- Stands between a heated aluminium cell and the optical bench that carries it, and keeps the bench cool.
- The cell's underside is 30 mm square and reaches 120 °C; the bench is at about 25 °C. No more than 8 W may pass through the insulator itself.
- Datum: middle of the cell. Two M4 screws pass at (−10, −10) and (10, 10), and pull the cell down with up to 1.5 kN each.
- Two 3 mm dowels from the bench locate the cell at (−10, 10) and (10, −10).
- A 6 mm drain tube passes at (−5.6, 5.6).
- The cell may stand up to 6 mm above the bench, but must not tilt or sink with time, or the beam misses.
- 100 a year.

The insulator must be stiff when hot, which rules out most plastics: acetal would creep under the screws at 120 °C. Phenolic laminate keeps its shape and conducts only about 0.3 W/(m K).

With the holes taken off, 810 mm² remain. At 4 mm thickness the heat flow is 0.3 × 0.00081 / 0.004 × 95 = 5.8 W, under the 8 W allowed. At 2 mm it would be twice that and fail. The screws press with 3,000 / 810 = 3.7 MPa, little for this material.

It is a 30 mm square sawn from strip and drilled. All holes are clearance holes: 5 mm for the screws, 3.4 mm for the dowels and 6.5 mm for the drain tube. The dowels locate the cell directly, so the insulator's own holes need no precision.

CAD program (FreeCAD, mm):

```python
"""Cell insulator."""

import FreeCAD as App
import Part
from FreeCAD import Vector

CELL = 30
CELL_SCREWS = 20
CELL_DOWEL = (3, 16)
INSULATOR = 4
DRAIN_AT = (-5.6, 5.6)
DRAIN_WAY = 6.5


def rods(d, points, z0, z1):
    """Holes or bosses along z."""
    return [Part.makeCylinder(d / 2, z1 - z0, Vector(x, y, z0)) for x, y in points]


CELL_HOLES, CELL_DOWELS = [[(i * CELL_SCREWS / 2, i * k * CELL_SCREWS / 2) for i in (-1, 1)] for k in (1, -1)]

part = Part.makeBox(CELL, CELL, INSULATOR, Vector(-CELL / 2, -CELL / 2, 0))
part = part.cut(
    rods(5, CELL_HOLES, 0, INSULATOR)
    + rods(CELL_DOWEL[0] + 0.4, CELL_DOWELS, 0, INSULATOR)
    + rods(DRAIN_WAY, [DRAIN_AT], 0, INSULATOR)
)

result = part
Part.show(result)
```
